A wheel bearing row has fourteen 12 mm balls on a 62 mm circle, and they must not touch each other. This part keeps them apart and holds them while the row is put into the bearing.

Take the plane of the ball centres as zero. On the closed side, the fixed outer ring narrows to a 64 mm bore from 6 mm behind that plane. The turning inner surface there is 49.9 mm across. The next row's centres are 24 mm behind, and it uses the same part turned round. On the other side the inner raceway's shoulder rises, so keep within 3 mm there.

The balls are pushed in from that side. The part runs in grease, warmed by the brake. Two per bearing, 400,000 a year.

Neighbouring balls are only 1.8 mm apart, so the cage is a thin crown with round pockets, injection moulded in PA6-GF30.

The pockets are 12.2 mm spheres, leaving 1.6 mm between them at the centres. Their claws reach 1.7 mm past the balls' centres, where the mouth has closed to 11.7 mm. A 12 mm ball snaps in and stays, and the moulding can be stripped off its formers.

The back is 2.4 mm thick behind the pockets and ends 8.5 mm from the centres, so two cages back to back keep 7 mm between them. The ring is 3.8 mm thick and slightly conical. At the claws it is 65.6 mm across, which would foul the 64 mm bore behind; the cone brings it in to 62.6 mm there, 0.7 mm clear all round.

The model, in CadQuery:

```python
"""Cage. A crown about its balls' centres; the claws point to +z."""

import cadquery as cq

BALLS = 14
PITCH_R = 31
CAGE_R, CAGE_CONE, CAGE_BACK, CAGE_CLAW, POCKET_R = (29, 32.8), 2, 8.5, 1.7, 6.1


def turned(corners):
    """An outline of (radius, z), revolved."""
    return cq.Workplane("XZ").polyline(corners).close().revolve(360, (0, 0, 0), (0, 1, 0))


CAGE_SECTION = [(CAGE_R[0], CAGE_CLAW), (CAGE_R[1], CAGE_CLAW), (CAGE_R[1] - CAGE_CONE, -CAGE_BACK), (CAGE_R[0] - CAGE_CONE, -CAGE_BACK)]

pockets = cq.Workplane("XY").polarArray(PITCH_R, 0, 360, BALLS).sphere(POCKET_R)
cage = turned(CAGE_SECTION).cut(pockets)

result = cage
```
